Two hydraulic cylinders hang under the sloping roof of a shaker's pedestal, and this part joins the two roof plates along the middle. Take the top edge of the 35 mm centre web below as height 0, with x along the slope; the roof runs from x = -175 to 200 mm, where a 20 mm front plate closes it. The roof plates' inner edges stand 77 mm to each side at a height of 33 mm, and lean back to 81 mm at 73 mm. On top sits the 224 mm wide foot of a tray support, which must clear those edges, with M10 screws at x = -141 and 151, 40 mm to each side; a cable connector takes two M6 screws at x = ±35 on the middle line. Each cylinder can push or pull with 79 kN, half of it at the inner edge. Eighteen are needed a year, for use indoors.

The two inner edges bring 2 x 79 / 2 = 79 kN to this piece, and the web lies right under it. So it needn't span anything; it has to be a solid block that can be welded on all sides. I flame-cut it from 75 mm S355 plate, 375 mm long and 154 mm wide.

The width makes the roof plates' lower corners touch it. Their upper corners then stand 4 mm off, which leaves an open groove for the weld. The thickness puts the top 2 mm above those corners, so the wide foot rests here and not on the roof plates. It also gives plenty of depth for blind threads: 20 mm for the four M10 screws and 15 mm for the two M6. They are drilled from the top face and stop well short of the web.

The model, in CadQuery:

```python
"""Ridge bar."""

import math
import cadquery as cq

SPLAY = 6
LEG_Y = 302.5
FRONT = 200
ROOF_BACK = -175
RIDGE_T = 75
SEAT_UNDER = -140
SEAT_HALF = 212
CONNECTOR_SCREWS = (-35, 35)
FOOT_SCREWS = [(x, y) for x in (-141, 151) for y in (-40, 40)]
PITCH = {6: 1, 10: 1.5}


def drill_point(d):
    """Drills over 25 are flat."""
    return 0.3 * d if d <= 25 else 0


def tapped(size, thread):
    """A tapped hole's body, going down from the origin."""
    pitch = PITCH[size]
    d = round(size - pitch, 1)
    depth = thread + math.ceil(3 * pitch)
    return (
        cq.Workplane("XZ")
        .polyline([
            (0, 0),
            (size / 2, 0),
            (size / 2, -thread),
            (d / 2, -thread),
            (d / 2, -depth),
            (0, -depth - drill_point(d)),
        ])
        .close()
        .revolve(360, (0, 0), (0, 1))
    )


RIDGE_HALF = (
    LEG_Y
    - SEAT_HALF * math.cos(math.radians(SPLAY))
    + SEAT_UNDER * math.sin(math.radians(SPLAY))
)

ridge = (
    cq.Workplane("XY")
    .box(FRONT - ROOF_BACK, 2 * RIDGE_HALF, RIDGE_T, centered=(False, True, False))
    .translate((ROOF_BACK, 0, 0))
)

for x, y in FOOT_SCREWS:
    ridge = ridge.cut(tapped(10, 20).translate((x, y, RIDGE_T)))
for x in CONNECTOR_SCREWS:
    ridge = ridge.cut(tapped(6, 15).translate((x, 0, RIDGE_T)))

result = ridge
```
